Satellite antennas stand at the top outer corners of a rover's sensor tower. Each needs a bracket.

The datum is the middle of the upright's top outer edge, with y outward and z up.
- The upright is a slotted profile, 40 mm wide and 20 mm deep. Its top face has M5 threads at x = ±10, y = −10. Its outer face has vertical slots for M5 nuts at x = ±10.
- 5 mm gusset plates cover the upright's two side faces and must stay undisturbed.
- The antenna weighs 110 g and is held by two 3.5 mm tapping screws 68 mm apart in x. Its middle must lie at least 40 mm outboard, on a level face above the tower's top.
- Nothing may reach further out than 150 mm.
- Sun, wind and constant shaking.
- Six a year.

The antenna hangs out beyond its post, so the bracket grips the post in two directions. Two M5 screws go down into the upright's end, and two more enter the slots 58 mm lower. Deep counterbores sink all four heads and leave 8 mm of plastic under the upper pair and 5 mm under the lower.

The antenna sits on a disc 130 mm across and 18 mm thick, centred 47 mm outboard. The disc laps 18 mm over the post's top. Below it the body tapers in a flare to the post, 70 mm down, which carries the overhang without a separate strut. The flare is cut flat at the upright's outer face, so it lies against the gussets' outer edges, as the disc does on their top edges, and cuts into neither. Pilot holes of 2.8 mm, 13 mm deep, take the antenna's screws.

This shape suits printing, in ASA for the sun. Built upside down on the disc, it narrows as it rises.

CAD program (CadQuery, mm):

```python
"""Antenna mount. The origin is the middle of the upright's top outer edge; y points outward."""

import cadquery as cq

CLEAR = {3: 3.4, 4: 4.5, 5: 5.5, 6: 6.6, 8: 9}  # clearance holes, ISO 273 medium
BAR = 20
MOUNT_Y, MOUNT_R, MOUNT_T, MOUNT_SCREW_Z = 47, 65, 18, -58  # from the top outer edge of the upright
MOUNT_FLARE = [(-70, -8, 22), (-50, -2, 28), (-30, 12, 38), (-13, 31, 52), (0, MOUNT_Y, MOUNT_R)]  # z, y of the centre, radius
PUCK_PITCH, PUCK_PILOT = 68, 2.8
SADDLE_LEG = 5
SIDES = (-1, 1)


def cores(cells):
    return [((k - (cells - 1) / 2) * BAR, 0) for k in range(cells)]


MOUNT_TOP_SCREWS = [(x, -BAR / 2) for x, _ in cores(2)]
MOUNT_GRIP = 8
PUCK_SCREWS = [(side * PUCK_PITCH / 2, MOUNT_Y) for side in SIDES]

flare = cq.Solid.makeLoft(
    [cq.Wire.makeCircle(radius, cq.Vector(0, y, z), cq.Vector(0, 0, 1)) for z, y, radius in MOUNT_FLARE]
)
outside = cq.Workplane("XY").box(200, 200, 200, centered=(True, False, True))
plate = cq.Workplane("XY").center(0, MOUNT_Y).circle(MOUNT_R).extrude(MOUNT_T)
top = cq.Workplane("XY", origin=(0, 0, MOUNT_T))
front = cq.Workplane("ZX", origin=(0, 40, MOUNT_SCREW_Z))

mount = (
    cq.Workplane(obj=flare)
    .intersect(outside)
    .union(plate)
    .faces(">Z")
    .edges()
    .chamfer(1)
)
mount = (
    mount.copyWorkplane(top)
    .pushPoints(MOUNT_TOP_SCREWS)
    .cboreHole(CLEAR[5], 2 * 4.6, MOUNT_T - MOUNT_GRIP, MOUNT_T)
)
mount = (
    mount.copyWorkplane(front)
    .pushPoints([(0, x) for x, _ in cores(2)])
    .cboreHole(CLEAR[5], 2 * 5, 40 - SADDLE_LEG, 40)
)
mount = mount.copyWorkplane(top).pushPoints(PUCK_SCREWS).hole(PUCK_PILOT, 13)

result = mount
```
